Background: a gripper's slide runs on a miniature rail, and this upright piece holds that rail. Heights are from its foot, x from its middle, y from the tool's axis.

- Rail: 9 mm wide, 100 mm long, centred at height 82, seat at y = 38. It is tapped M4 from its underside every 20 mm and can be screwed only from behind.
- Foot: stands on a base plate with M4 screws at x = ±7 and holes for 3 mm dowels at x = ±15, all at y = 41.
- Two gussets touch its front at y = 37.5, with M4 threads at x = ±19, height 26.5.
- Customers' brackets: six M5 threads, 32 mm across, at heights 53, 87 and 121.
- In front, the slide's screw heads pass at x = ±16 and reach back to y = 34.8. With the slide retracted, the lower two stand at height 120.
- Nothing behind y = 52.
- Load: 7 N m at the foot, at 3 g.
- Yearly need: 600.

A flat plate does all of this. I mill it from 6061-T6, 44 x 146 x 7 mm, and anodise it. Even where the gusset screws' seats leave only 29 mm of width, the 7 N m bends it with 7000 / (29 x 7²/6), about 30 MPa, so 7 mm is set less by strength than by the M4 threads and dowel holes that go into its foot edge.

The rail lies in a groove 0.5 mm deep and 9.1 mm wide, which lines it up without a fixture. Two countersunk M4 screws from behind, at heights 42 and 122, hold it.

The gusset screws are countersunk too. At 3 mm from the sides their seats run out at the edge, and their 8 mm heads stand out 1 mm past it; I accept this to keep the gussets flush with the plate's sides.

The dowel holes are reamed to 2.98 mm and 5 mm deep, so that the dowels stay in this piece when the foot is taken off. The M5 holes go right through. The slide's screw heads pass 37.5 - 34.8 = 2.7 mm from the plate's front, so a bracket's screws may stand out there by 2 mm at most; longer ones would block the slide. The top corners are R8.

The model, in CadQuery:

```python
"""Guide plate. Z = 0 is its back, Y = 0 stands on the base plate."""

import cadquery as cq

PITCH = {3: 0.5, 4: 0.7, 5: 0.8, 8: 1.25}
TAP_DRILL = {3: 2.5, 4: 3.3, 5: 4.2, 8: 6.8}
CLEARANCE = {3: 3.4, 4: 4.5, 5: 5.5, 8: 9}
COUNTERSUNK_HEAD = {4: (8, 0.3, 2.5), 8: (17.92, 0, 5)}  # DIN 7991 M4, ISO 10642 M8: diameter, rim, key
COUNTERSINK = {size: d + 2 * rim for size, (d, rim, _) in COUNTERSUNK_HEAD.items()}
LEAD_IN, EDGE_CHAMFER = 0.3, 0.4
RUN_OUT = 2  # pitches drilled past a blind thread
PRESS = 0.02  # a dowel's hole is reamed so much under
RUNNING = 0.05
REAM_STOCK, REAM_SHORT = 0.2, 0.5  # the drill under a reamer is so much smaller, and goes so much deeper
FRAME_W = 44
GUIDE_L, GUIDE_T, GUIDE_R = 146, 7, 8
ACCESSORY_SPAN, ACCESSORY_PITCH, ACCESSORY_AT = 32, 34, 87
FOOT_SCREW_SPAN, FOOT_THREAD_L, DOWEL_SPAN, DOWEL_D, DOWEL_L = 14, 10, 30, 3, 10
GUSSET_T = 6
GUSSET_BACK_SCREW = 26.5
RAIL_W = 9
RAIL_L = 100
RAIL_AT = 82
RAIL_PITCH = 20
RAIL_SUNK = 0.5
GUSSET_X = (FRAME_W - GUSSET_T) / 2


def pair(span, y=0):
    return [(-span / 2, y), (span / 2, y)]


GUSSET_BACK_SCREWS = pair(2 * GUSSET_X, GUSSET_BACK_SCREW)
RAIL_HOLES = [(0, k * RAIL_PITCH) for k in range(-2, 3)]
RAIL_SCREWS = [(x, RAIL_AT + y) for x, y in (RAIL_HOLES[0], RAIL_HOLES[-1])]
ACCESSORY_HOLES = [p for row in (-1, 0, 1) for p in pair(ACCESSORY_SPAN, ACCESSORY_AT + row * ACCESSORY_PITCH)]


def top(z):
    return cq.Workplane("XY", origin=(0, 0, z))


def underside(z=0):
    """A face that looks down."""
    return cq.Workplane(cq.Plane(origin=(0, 0, z), xDir=(-1, 0, 0), normal=(0, 0, -1)))


def foot(z):
    """The edge y = 0 of a plate, at a height in its thickness."""
    return cq.Workplane("XZ", origin=(0, 0, z))


def chamfered_holes(body, plane, points, d, depth=None):
    return body.copyWorkplane(plane).pushPoints(points).cskHole(d, d + 2 * LEAD_IN, 90, depth)


def tapped_holes(body, plane, points, size, depth=None):
    body = chamfered_holes(body, plane, points, size, depth)
    if depth:
        body = body.copyWorkplane(plane).pushPoints(points).hole(TAP_DRILL[size], depth + RUN_OUT * PITCH[size])
    return body


def reamed_holes(body, plane, points, d, depth):
    body = chamfered_holes(body, plane, points, d, depth)
    return body.copyWorkplane(plane).pushPoints(points).hole(round(d - REAM_STOCK, 1), depth + REAM_SHORT)


def countersunk_seats(body, plane, points, size):
    return body.copyWorkplane(plane).pushPoints(points).cskHole(CLEARANCE[size], COUNTERSINK[size], 90)


guide = (
    cq.Workplane("XY")
    .box(FRAME_W, GUIDE_L, GUIDE_T, centered=(True, False, False))
    .edges("|Z and >Y")
    .fillet(GUIDE_R)
    .faces("<Z")
    .edges()
    .chamfer(EDGE_CHAMFER)
    .copyWorkplane(top(GUIDE_T))
    .pushPoints([(0, RAIL_AT)])
    .slot2D(RAIL_L + 2 * RAIL_W + 2 * RUNNING, RAIL_W + 2 * RUNNING, 90)
    .cutBlind(-RAIL_SUNK)
)
guide = tapped_holes(guide, top(GUIDE_T), ACCESSORY_HOLES, 5)
# the gusset screws' seats run out at the sides
guide = countersunk_seats(guide, underside(), RAIL_SCREWS + GUSSET_BACK_SCREWS, 4)
guide = tapped_holes(guide, foot(GUIDE_T / 2), pair(FOOT_SCREW_SPAN), 4, FOOT_THREAD_L)
guide = reamed_holes(guide, foot(GUIDE_T / 2), pair(DOWEL_SPAN), DOWEL_D - PRESS, DOWEL_L / 2)

result = guide
```
